We need the sole that rests on the cloth and guides ten needles through lint, without grease, from 5 to 60 °C. 500 a year; no money for a mould.

Datum: middle of the sole, z up, x lengthwise, in mm.

- It fits under an aluminium body 35 wide, whose underside lies at z=8.5. A tongue 26.9 × 15.9 with 3.5 corner radii hangs from it down to z=1.5.
- Two M2.5 screws run along x at z=4.5 and seat on the tongue's ends at x=±13.45. Their heads are 4.5 in diameter and 2.5 long.
- The needles are 1.5 thick and slide at 30° to the sole. On the axis that rises from the datum towards +x, t is measured square and upward: three needles at t=−2, y=16, 11 and −13.5; two at t=3.5, y=16 and −13.5. Five more are the same, turned half round z.
- A 10.5 passage runs up the middle.

PTFE slides dry on steel and sheds lint, but it creeps when clamped. The foot is therefore a cap, milled from plate, with a 27 × 16 mm pocket over the tongue. The screws tighten on the tongue, and their heads sit in 4.6 mm holes as pegs, so they squeeze no PTFE.

The pocket's floor is 1.2 mm thick and stays 0.3 mm clear of the tongue.

The needle guides are 1.8 mm, which gives 0.3 mm of play. They run outside the pocket, so each is PTFE along its whole length. Where guides from opposite sides pass, 0.7 mm of PTFE remains between them; the outermost leave 0.6 mm to the side faces. These are the thinnest walls.

A hole that leaves the sole at 30° has a feather edge. A 1.5 mm cut, 1 mm deep, blunts it at every exit.

The part in OpenSCAD (millimetres):

```openscad
// Foot.

$fn = 96;

ANGLE = 30;  // needles to the sole
LEAD = 0.3;  // chamfer at the pocket's mouth and along the sole's sides; the pocket's corner radii are smaller than the tongue's by as much
WIDTH = 35;
CENTRE_HOLE = 10.5;
TONGUE_LENGTH = 27;
TONGUE_WIDTH = 16;
TONGUE_RADIUS = 3.5;
FOOT_LENGTH = 37.5;
FOOT_HEIGHT = 8.5;
FOOT_RADIUS = 1;
SOLE = 1.2;  // under the tongue
GUIDE = 1.8;
// blunts the feather edge of each oval exit
EXIT_TRIM = 1.5;
EXIT_TRIM_BACK = 1.6;
EXIT_TRIM_DEPTH = 1;
FOOT_SCREW_Z = 4.5;
PEG_HOLE = 4.6;  // each screw seats on the tongue and its head pegs the foot, so that no PTFE is clamped
LOW_T = -2;
HIGH_T = 3.5;
HIGH_ROW = [16, -13.5];  // y of the needles that rise towards +x; the nearest from the other side pass 2.5 beside them
LOW_ROW = concat(HIGH_ROW, [11]);
BEVEL_S = FOOT_HEIGHT / sin(ANGLE);  // the foot's bevels meet the body's lower walls, which lie at t = 0
NEEDLES = concat(
    [for (across = LOW_ROW) [across, LOW_T]],
    [for (across = HIGH_ROW) [across, HIGH_T]]
);
eps = 0.01;

// x and z of a point on the right arm.
function front_view(s, t) = [s * cos(ANGLE) - t * sin(ANGLE), s * sin(ANGLE) + t * cos(ANGLE)];

module foot_outline() {
    hull()
        for (side = [0, 1]) mirror([side, 0]) {
            translate([FOOT_LENGTH / 2 - FOOT_RADIUS, FOOT_RADIUS])
                circle(FOOT_RADIUS);
            polygon([
                [0, FOOT_RADIUS],
                [FOOT_LENGTH / 2, (BEVEL_S - FOOT_LENGTH / 2 * cos(ANGLE)) / sin(ANGLE)],
                front_view(BEVEL_S, 0)
            ]);
        }
}

module pocket_corners() {
    radius = TONGUE_RADIUS - LEAD;
    for (x = [-1, 1], y = [-1, 1])
        translate([x * (TONGUE_LENGTH / 2 - radius), y * (TONGUE_WIDTH / 2 - radius), 0])
            children();
}

// Pocket for the body's tongue
module pocket() {
    hull() pocket_corners()
        translate([0, 0, SOLE])
            cylinder(h = FOOT_HEIGHT - SOLE + eps, r = TONGUE_RADIUS - LEAD);
    hull() pocket_corners()
        translate([0, 0, FOOT_HEIGHT - LEAD])
            cylinder(h = LEAD + eps, r1 = TONGUE_RADIUS - LEAD, r2 = TONGUE_RADIUS + eps);
}

// A needle's guide on the right arm, with the trim of its exit.
module guide(across, t) {
    rotate([0, -ANGLE, 0])
        translate([BEVEL_S - FOOT_LENGTH, across, t])
            rotate([0, 90, 0])
                cylinder(h = FOOT_LENGTH + eps, d = GUIDE);
    translate([EXIT_TRIM_BACK - t / sin(ANGLE), across, -eps])
        cylinder(h = EXIT_TRIM_DEPTH + eps, d = EXIT_TRIM);
}

difference() {
    rotate([90, 0, 0])
        linear_extrude(WIDTH, center = true)
            foot_outline();
    for (y = [-WIDTH / 2, WIDTH / 2])
        translate([0, y, 0])
            rotate([0, 90, 0])
                cylinder(h = 2 * FOOT_LENGTH, r = LEAD, center = true, $fn = 4);
    pocket();
    translate([0, 0, -eps])
        cylinder(h = FOOT_HEIGHT + 2 * eps, d = CENTRE_HOLE);
    translate([0, 0, FOOT_SCREW_Z])
        rotate([0, 90, 0])
            cylinder(h = FOOT_LENGTH + 2 * eps, d = PEG_HOLE, center = true);
    for (turn = [0, 180], needle = NEEDLES)
        rotate([0, 0, turn])
            guide(needle[0], needle[1]);
}
```
